- Where a drone's wing is bolted to its body and booms, this part seats the bolt's head and brings it out through the wing's top skin.
- Below: a 16 mm square aluminium block with a 6.6 mm hole. Its top is the datum.
- Bolt: M6 socket head, 10 mm across and 6 high, turned with a 5 mm key from above.
- Skin: thin plastic with a 16.6 mm round opening. Its outside lies 2 to 8 mm above the datum, since the wing curves and the six places differ. It must carry none of the clamping.
- Load: about 3.3 kN from tightening to 4 N m; flight adds under 0.5 kN. The bolt comes out after every trip.
- Rain must not get in round the part.
- 360 a year, all alike.

The clamping force has to go straight from the head into the block. Under a 10 mm head with a 6.6 mm hole there are 44 mm², so 3.3 kN presses with 75 MPa. Nylon would creep at that; 6061 holds it.

The head stands on a 3 mm floor that rests on the block, so the floor is only squeezed and never bent. The pocket is 11 mm across, which lets the head drop in freely. The head's top stands 1 mm above the rim, in easy reach of the key.

At 8 mm high the cup reaches the outside of the skin at the highest of the six places. One cup therefore fits all of them, and stands a few millimetres proud where the wing is thinner. Its 16 mm outside leaves 0.3 mm all round in the opening for a bead of sealant. The top edge has a 1.5 mm chamfer. At four of the six places the higher side of the skin lies beside this chamfer; there the gap widens to as much as 1.8 mm, and the bead must fill that too.

Every face is round about one axis, so it is turned from bar and parted off.

CAD program (CadQuery, mm):

```python
"""Bolt cup."""

import cadquery as cq

CLEAR = {2.2: 2.6, 3: 3.4, 4: 4.5, 5: 5.5, 6: 6.6}  # clearance holes, by thread
CUP_D, CUP_H, CUP_FLOOR = 16, 8, 3


def turned(*profile):
    """A half section of (radius, z), revolved about Z."""
    return cq.Workplane("XZ").polyline(profile).close().revolve(360, (0, 0), (0, 1))


CUP_PROFILE = ((CLEAR[6] / 2, 0), (CUP_D / 2, 0), (CUP_D / 2, CUP_H - 1.5), (CUP_D / 2 - 1.5, CUP_H), (5.5, CUP_H), (5.5, CUP_FLOOR), (CLEAR[6] / 2, CUP_FLOOR))

result = turned(*CUP_PROFILE)
```
